When a child twists a robot's limb, a spring ring between servo and limb gives way. This part sits on the servo and is the driving half of that joint. Five go into each robot, 15,000 a year.

Datum: the top of the servo's cap, z along the output, mm.

- Servo: spline 4.8 over 20 teeth, 4.3 at the roots, z 0 to 3, with an M2 thread. The cap stands still.
- Limb: its face lies at z 5.5, with a bore running 7.2 deep from there. The bore is 4.6 at its far end, widens by 0.5° a side toward the face, and opens to 5.4 at the mouth with a 45° chamfer. It carries a lug 2.4 wide, reaching 7.2 from the axis, and must turn freely when the ring gives.
- Ring: bore 7.6, z 2.75 to 8.25; it pinches the limb's lug and one on this part, in line.
- Screw: M2 × 14 with a 6 mm flange; it keeps the limb on but must not clamp it.
- Room: 15.5 across.
- Loads: 0.18 N m of torque and 0.09 N m of tilting moment.

The limb has to turn on this part without grease, and the spline has to be formed cheaply, so it is moulded acetal.

A spigot, 4.4 mm across and 7.5 long, fills the limb's bore with 0.2 mm of play. It is 0.3 mm longer than the bore, so the screw's flange seats on the spigot and the limb stays free. The limb's tilting moment bends the spigot at its root: 90 N mm on a section of about 8.5 mm³ is 11 MPa. A 0.3 mm radius there eases the corner.

Below, a 7.4 mm seat carries half the ring, and a 10.6 mm collar supports it from underneath. The lug is 2.4 mm wide like the limb's, with a tapered tip that spreads the ring as it is pushed on.

The underside stands 0.3 mm off the cap, so it doesn't rub. At 0.18 N m the spline's teeth see about 7 MPa. Spline and screw hole draw along the axis, so no slide is needed.

The model, in build123d:

```python
"""Saver hub."""

import math
from build123d import *

SPLINE_D, SPLINE_ROOT, SPLINE_TEETH, SPLINE_LENGTH = 4.8, 4.3, 20, 3
SPLINE_PLAY = 0.06
CAP_GAP = 0.3
SAVER_D = 7.4
SAVER_FACE = 5.5
SAVER_COLLAR = 10.6
LUG_WIDTH, LUG_REACH, LUG_LEAD = 2.4, 7.2, (0.5, 0.9)
RING_WIDTH = 5.5
SPIGOT_D = 4.4
SPIGOT_LENGTH = 7.5
SPIGOT_ROOT = 0.3
SMALL, BOARD_SCREW, MEDIUM, LARGE = 2, 2.2, 2.3, 2.6
CLEARANCE = {SMALL: 2.3, BOARD_SCREW: 2.6, MEDIUM: 2.6, LARGE: 2.9}


def slope(degrees):
    return math.tan(math.radians(degrees))


def rod(tip, root, d, draft=0):
    """A round boss or core pin, d across at its tip and growing toward its root."""
    run = Vector(root) - Vector(tip)
    plane = Plane(tip, z_dir=run)
    if not draft:
        return Solid.make_cylinder(d / 2, run.length, plane)
    return Solid.make_cone(d / 2, d / 2 + run.length * slope(draft), run.length, plane)


def rib(xs, ys, zs, along, draft=0.6):
    """A rib or core blade. Along its axis the pair is (tip, root); the other pairs hold at the tip."""
    spans, k = [xs, ys, zs], "XYZ".index(along)
    ends = []
    for level, grow in zip(spans[k], (0, abs(spans[k][1] - spans[k][0]) * slope(draft))):
        (a0, a1), (b0, b1) = [(min(s) - grow, max(s) + grow) for s in (spans[(k + 1) % 3], spans[(k + 2) % 3])]
        corners = [(level, a, b) for a, b in ((a0, b0), (a1, b0), (a1, b1), (a0, b1))]
        ends.append(Wire.make_polygon([c[-k:] + c[:-k] for c in corners]))
    return Solid.make_loft(ends, ruled=True)


def spline(z0, z1, play=0):
    """The servo's serrated output."""
    radii = (SPLINE_D + play) / 2, (SPLINE_ROOT + play) / 2
    points = [Vector(radii[k % 2], 0, z0).rotate(Axis.Z, k * 180 / SPLINE_TEETH) for k in range(2 * SPLINE_TEETH)]
    return Solid.extrude(Face(Wire.make_polygon(points)), (0, 0, z1 - z0))


def lug(tip, root):
    """A lug in the ring's gap, toward +x; its tip is tapered to spread the ring."""
    half, (inset, run) = LUG_WIDTH / 2, LUG_LEAD
    knee = tip + math.copysign(run, root - tip)
    side = [(half - inset, tip), (half, knee), (half, root)]
    outline = Wire.make_polygon([(3, y, z) for y, z in (*side, *[(-y, z) for y, z in side[::-1]])])
    return Solid.extrude(Face(outline), (LUG_REACH - 3, 0, 0))


ring_seat, top = SAVER_FACE - RING_WIDTH / 2, SAVER_FACE + SPIGOT_LENGTH
with BuildPart() as hub:
    add(Rot(0, 0, 180) * rod((0, 0, ring_seat), (0, 0, SAVER_FACE), SAVER_D))
    chamfer(hub.edges().sort_by(Axis.Z)[-1], 0.3)
    add(rod((0, 0, top), (0, 0, SAVER_FACE), SPIGOT_D, 0.5))
    fillet(hub.edges().filter_by(GeomType.CIRCLE).group_by(Axis.Z)[-2].sort_by(SortBy.RADIUS)[0], SPIGOT_ROOT)
    chamfer(hub.edges().sort_by(Axis.Z)[-1], 0.3)
    add(Rot(0, 0, 180) * rod((0, 0, ring_seat), (0, 0, CAP_GAP), SAVER_COLLAR, 1))
    add(lug(SAVER_FACE, ring_seat))
    add(rib((3, LUG_REACH), (-LUG_WIDTH / 2, LUG_WIDTH / 2), (ring_seat, CAP_GAP), "Z", 1))
    add(spline(0, SPLINE_LENGTH, SPLINE_PLAY), mode=Mode.SUBTRACT)
    add(rod((0, 0, CAP_GAP + 0.4), (0, 0, CAP_GAP), SPLINE_ROOT, 45), mode=Mode.SUBTRACT)
    add(rod((0, 0, top), (0, 0, 0), CLEARANCE[SMALL] - 0.1, 0.5), mode=Mode.SUBTRACT)

result = hub.part
```
